Inside a toy, an upright pinion must work a sliding foot up and down 6 mm, between 1.5 and 2 times a second. Design the wheel between them. Datum: the wheel's level axis where it crosses the middle plane that holds the pinion's axis.

- Pinion: acetal, 10 teeth, module 0.5, profile shift +0.2, 247 rpm. Its teeth span 4.8 to 7.9 mm below the datum.
- Shaft: 2 mm steel, knurled, coming from one side and ending 2 mm short of the middle plane. The housing wall on that side is 5.8 mm from the plane.
- Foot: 3 mm thick, centred on the plane. It rests on whatever lifts it with up to 2 N.
- Housing: 7.5 mm free to each side of the axis, 8.5 mm above it.

Greased, indoors, three hours on a set of cells. 100,000 a year.

The axes cross at right angles, so a crown gear does the job and, unlike a bevel, doesn't mind small errors along the pinion. With 24 teeth it turns at 247 x 10 / 24 = 103 rpm, or 1.7 strokes a second.

The teeth stand on a disc 14 mm across and 1.25 mm thick, at radii of 5.8 to 6.9 mm, where the pinion passes. A crank pin about 3 mm thick at 3 mm radius gives the 6 mm stroke. It is moulded on the same face and reaches across the full thickness of the foot.

Acetal runs well on an acetal pinion and under a sliding foot. The load is small: 2 N x 3 mm = 6 mN m, or about 1 N at the teeth. A 5 mm hub, 3.7 mm long with a 1.92 mm bore, presses on the knurl. One end is flush with the shaft's tip, the other 0.1 mm clear of the housing.

CAD program (CadQuery, mm):

```python
"""Wing gear."""

import math
import cadquery as cq

PRESS_BORE = 1.92
MODULE = 0.5
CROWN_TEETH = 24
PINION_TEETH = 10
CROWN_R = (5.8, 6.9)
CROSS_Y = 2
WING_GEAR_T = 1.25
CRANK_R, CRANK_PIN_D = 3, 3
SLIDER_FOOT_Y = 1.5
BOX_WALL = 1.4
TOWER_Y = 7.2


def slope(angle):
    return math.tan(math.radians(angle))


def pin(at, length, d, draft):
    """A round pin from at upward, which narrows by its draft (widens, if that is negative)."""
    return cq.Workplane(obj=cq.Solid.makeCone(d / 2, d / 2 - length * slope(draft), length, cq.Vector(*at)))


def crown_teeth(z):
    """The face teeth of a crown gear, standing on height z. They flatten outward, as the pinion meets them there."""
    ends = [cq.Wire.makePolygon([cq.Vector(r, -root / 2, z), cq.Vector(r, root / 2, z),
                                 cq.Vector(r, tip / 2, z + 1.9 * MODULE), cq.Vector(r, -tip / 2, z + 1.9 * MODULE)], close=True)
            for r, root, tip in zip(CROWN_R, (0.82, 1.25), (0.48, 0.34))]
    tooth = cq.Solid.makeLoft(ends, True)
    return cq.Workplane("XY").newObject(
        [tooth.rotate(cq.Vector(0, 0, 0), cq.Vector(0, 0, 1), 360 * k / CROWN_TEETH) for k in range(CROWN_TEETH)])


def crown_gap(teeth):
    """From a pinion's axis to the face of the crown that it drives."""
    return MODULE * teeth / 2 + 0.65


def bore(d, low, high):
    """A shaft's bore, with a lead-in at each end."""
    return (
        cq.Workplane("XZ")
        .polyline([(0, low), (d / 2 + 0.2, low), (d / 2, low + 0.3), (d / 2, high - 0.3), (d / 2 + 0.2, high), (0, high)])
        .close()
        .revolve(360, (0, 0, 0), (0, 1, 0))
    )


def make_wing_gear():
    """A crown gear with the crank's pin on its face. The origin is the brief's datum; z runs along the wheel's axis, away from the side that the shaft comes from."""
    face, front, back = -crown_gap(PINION_TEETH), -CROSS_Y, BOX_WALL + 0.1 - TOWER_Y
    wheel = cq.Workplane("XY", origin=(0, 0, face)).circle(CROWN_R[1] + 0.1).extrude(-WING_GEAR_T)
    hub = cq.Workplane("XY", origin=(0, 0, back)).circle(5 / 2).extrude(front - back)
    return (
        wheel.union(hub)
        .union(crown_teeth(face))
        .union(pin((0, CRANK_R, face), SLIDER_FOOT_Y - face, CRANK_PIN_D + 0.06, 0.5))
        .cut(bore(PRESS_BORE, back, front))
    )


result = make_wing_gear()
```
